- Work surface of a welding table, 2000 x 1000 mm. Datum: centre of the work face.
- Takes stops and clamps in 40 x 20 holes, 16 +0.2/0 mm at 50 mm pitch, the outer rows 25 mm from the edges.
- Locking bolts grip 22 mm in all, of which a fixture base takes 12. Their balls spread against the back of the hole.
- Rests on 10 mm side plates flush with its edges, on 8 mm ribs across it at x = ±200 and ±600, and along it at y = ±150. All are joined to it permanently, with heat.
- Load: 2000 kg evenly spread.
- Flat within 0.5 mm in any metre.
- Meets spatter and knocks, and carries the welding return current.
- 300 a year.

The bolts leave 22 - 12 = 10 mm for the plate. That is enough for strength: a strip spanning 400 mm between ribs, cut through a row of holes, sees under 20 MPa at full load.

S355 plate is laser cut oversize, with 2 mm of stock on the face. Welding to the ribs will distort it, so facing, drilling and reaming wait until the welded top has been stress relieved. Holes finished earlier would lose their places.

Each hole has a 1.5 mm x 45 degree countersink, which leads a shank in and keeps the rim from burring. A 0.5 mm chamfer on the back seats the locking balls. Between them 8 mm of straight bore is left to locate the shank. The outer edges and corners have 1 mm bevels against knocks. The surface is only oiled, since paint would block the return current.

CAD program (FreeCAD, mm):

```python
"""Top plate. The origin is the centre of its back; the work face is up, at z = PLATE."""

import FreeCAD as App
import Part
from FreeCAD import Vector

LENGTH = 2000
WIDTH = 1000
PLATE = 10
BORE, PITCH = 16, 50  # the holes of weld table 16
SINK_D = 19  # 1.5 x 45 degrees
BACK_SINK_D = 17  # seats the balls of a locking bolt
EDGE_BREAK = 1
COLUMNS = LENGTH // PITCH
ROWS = WIDTH // PITCH


def grid_hole():
    """A hole of a plate that lies on z = 0, countersunk on both sides."""
    front, back = (SINK_D - BORE) / 2, (BACK_SINK_D - BORE) / 2
    back_sink = Part.makeCone(BACK_SINK_D / 2, BORE / 2, back)
    bore = Part.makeCylinder(BORE / 2, PLATE - front - back, Vector(0, 0, back))
    sink = Part.makeCone(BORE / 2, SINK_D / 2, front, Vector(0, 0, PLATE - front))
    return back_sink.multiFuse([bore, sink])


hole = grid_hole()
x, y = LENGTH / 2, WIDTH / 2

top = Part.makeBox(LENGTH, WIDTH, PLATE, Vector(-x, -y, 0))
top = top.makeChamfer(EDGE_BREAK, [e for e in top.Edges if e.CenterOfMass.z > PLATE - 0.01])

corners = Part.makePolygon([
    Vector(-x + EDGE_BREAK, -y, 0),
    Vector(x - EDGE_BREAK, -y, 0),
    Vector(x, -y + EDGE_BREAK, 0),
    Vector(x, y - EDGE_BREAK, 0),
    Vector(x - EDGE_BREAK, y, 0),
    Vector(-x + EDGE_BREAK, y, 0),
    Vector(-x, y - EDGE_BREAK, 0),
    Vector(-x, -y + EDGE_BREAK, 0),
    Vector(-x + EDGE_BREAK, -y, 0),
])
top = top.common(Part.Face(corners).extrude(Vector(0, 0, PLATE)))

holes = [
    hole.translated(Vector((i - (COLUMNS - 1) / 2) * PITCH, (j - (ROWS - 1) / 2) * PITCH, 0))
    for i in range(COLUMNS)
    for j in range(ROWS)
]
top = top.cut(Part.makeCompound(holes))

result = top
Part.show(result)
```
